We need the upright of a short sensor mast on a vehicle roof. Take the top face of its round foot plate as datum.

The foot plate is aluminium, 120 mm across, with a 70 mm hole in the middle and four screw holes on a 100 mm circle that must stay free. At 117 mm up lies the underside of a round head plate, 94 mm across. A 0.83 kg lidar stands on it, held by three M4 screws on a 60 mm circle; their 7 mm heads are under the plate and are reached from below, through the foot. The lidar's lead comes down the middle. Three antenna leads of 2.8 mm must enter from the rear, 72 mm up, through a rubber grommet for a 22 mm hole.

A plastic cover keeps rain off; 100 mm across is free inside it. Someone may lean on the lidar with 200 N, up to 200 mm above the datum. 100 a year.

The lidar's screws decide the diameter. Their heads reach 33.5 mm from the axis, so the bore must be more than 67 mm for a key to come up past the leads. Tube of 80 x 3 mm has a bore of 74. Outside, it leaves 7 mm or more to the foot plate's screw holes for a weld, and it fits well inside the cover.

At that size it is far stronger than it needs to be: 200 N at 200 mm gives 40 N m on 13.5 cm³, 3 MPa. That stiffness also keeps the lidar's picture steady.

I use 6061-T6, which welds to the aluminium plates. The tube is sawn square to 117 mm, and one 22 mm hole is drilled through the rear wall only, 72 mm up, for the grommet.

The part in FreeCAD (millimetres):

```python
"""Mast tube. z is up from the road: the foot plate's top face, the datum, lies at z = 1463. The rear is -x."""

import FreeCAD as App
import Part
from FreeCAD import Vector

MAST_SEAT_Z = 1455
LIDAR_Z = 1587
MAST_D, MAST_TUBE_Z, SPINE_WAY_Z, SPINE_WAY_D = 80, (MAST_SEAT_Z + 8, LIDAR_Z - 7), 1553, 22
MAST_HOLE = (Vector(-MAST_D / 2, 0, SPINE_WAY_Z - 18), Vector(-1, 0, 0))


def pierce(part, d, seats):
    """Cuts a hole square to each seat, from 10 inside it to 6 outside."""
    for point, normal in seats:
        part = part.cut(Part.makeCylinder(d / 2, 16, point - normal * 10, normal))
    return part


def pipe(d, wall, z0, z1):
    outside = Part.makeCylinder(d / 2, z1 - z0, Vector(0, 0, z0))
    bore = Part.makeCylinder(d / 2 - wall, z1 - z0 + 2, Vector(0, 0, z0 - 1))
    return outside.cut(bore)


part = pipe(MAST_D, 3, *MAST_TUBE_Z)
part = pierce(part, SPINE_WAY_D, [MAST_HOLE])

result = part
Part.show(result)
```
